Fill out a prosthetic thumb so that it grips softly and gives the cosmetic glove a thumb's shape. Datum: the thumb's pivot, at mid-thickness of its metal core; x toward the tip.

- Core: flat, 3 mm thick. Its edge runs round circles (x, y, radius) at (-13.3, -3.8, 4.5), (0.5, 0.3, 7), (53, 20.3, 1.6), (35.8, 19.6, 4) and (0.5, 3.6, 6.5). On the palm side it is hollowed round (18.8, 3.5, 4) and (40, 14.8, 4).
- The cover must not shift on the core under an 86 N grip at the tip.
- Two fixed ears with round eyes of 6 mm radius hold the pivot, one on each side of the core. The thumb turns 43° between them.
- The core's tail, behind the pivot, must stay bare for a link.
- A stretched silicone glove goes over everything.
- 200 a year.

A loose sleeve would creep along the core under the grip. The silicone is therefore moulded straight onto the core and bonded there.

Its outside runs through six sections, with a crease at each knuckle. It is 17 mm thick at the root, 14 mm in the middle and 6 mm at the very tip, and every section has rounded corners so that the glove slides on. At the tip about 2.5 mm of silicone lies in front of the core's end, so the fingers meet rubber and not metal.

Round the pivot the cover is cut away to a 9 mm radius. That leaves 3 mm round the ears' eyes, and because the cut is concentric with them the gap stays the same as the thumb turns. The cover starts about 5 mm in front of the pivot, which leaves the tail bare.

CAD program (FreeCAD, mm):

```python
"""Thumb cover."""

import math
import FreeCAD as App
import Part
from FreeCAD import Vector


def polar(r, angle, about=(0, 0)):
    return (about[0] + r * math.cos(math.radians(angle)), about[1] + r * math.sin(math.radians(angle)))


TAIL_PIN = polar(13.8, 196)
CORE_T = 3
THUMB_OUTLINE = [(*TAIL_PIN, 4.5), (0.5, 0.3, 7), (18.8, 3.5, -4), (40, 14.8, -4), (53, 20.3, 1.6), (35.8, 19.6, 4), (0.5, 3.6, 6.5)]
THUMB_STATIONS = [((-3.5, 9.5), (11, -2.5), 17), ((3.5, 13.5), (16, 3.5), 16.5), ((22, 20.6), (27, 11.5), 14), ((36, 26), (39, 16.5), 12.5), ((54, 23.5), (52.5, 15.8), 9.5), ((57.5, 22), (56.8, 17.7), 6)]
THUMB_COVER_CLEAR_R = 9


def round_circles(circles, z):
    """The outline that runs anticlockwise round circles (x, y, radius), and inside those with a negative radius."""
    ways = [math.degrees(math.atan2(b[1] - a[1], b[0] - a[0]) - math.asin((b[2] - a[2]) / math.dist(a[:2], b[:2]))) - 90 for a, b in zip(circles, [*circles[1:], circles[0]])]
    edges = []
    for k, (x, y, r) in enumerate(circles):
        start, after = ways[k - 1], circles[(k + 1) % len(circles)]
        sweep = (ways[k] - start) % 360 - 360 * (r < 0)
        arc = [Vector(*polar(r, start + sweep * f, (x, y)), z) for f in (0, 0.5, 1)]
        edges.append(Part.Arc(*arc).toShape())
        edges.append(Part.makeLine(arc[-1], Vector(*polar(after[2], ways[k], after), z)))
    return Part.Face(Part.Wire(edges))


def digit_form(stations):
    """A cover's outside, about z = 0, with a mitre at each knuckle."""
    sections = []
    for back, palm, thick in stations:
        across = Vector(*palm, 0) - Vector(*back, 0)
        middle = (Vector(*palm, 0) + Vector(*back, 0)) * 0.5
        w, h, r = across.Length / 2, thick / 2, 0.36 * min(across.Length, thick)
        across.normalize()
        arcs = []
        for k, (sx, sy) in enumerate([(-1, -1), (1, -1), (1, 1), (-1, 1)]):
            spots = [polar(r, 180 + 90 * k + a, (sx * (w - r), sy * (h - r))) for a in (0, 45, 90)]
            arcs.append([middle + across * u + Vector(0, 0, v) for u, v in spots])
        edges = []
        for before, arc in zip([arcs[-1], *arcs], arcs):
            edges.append(Part.makeLine(before[-1], arc[0]))
            edges.append(Part.Arc(*arc).toShape())
        sections.append(Part.Wire(edges))
    return Part.makeLoft(sections, True, True)


def core_room(circles):
    return round_circles(circles, -CORE_T / 2).extrude(Vector(0, 0, CORE_T))


cover = digit_form(THUMB_STATIONS)
cover = cover.cut(core_room(THUMB_OUTLINE))
cover = cover.cut(Part.makeCylinder(THUMB_COVER_CLEAR_R, 40, Vector(0, 0, 20), Vector(0, 0, -1)))

result = cover
Part.show(result)
```
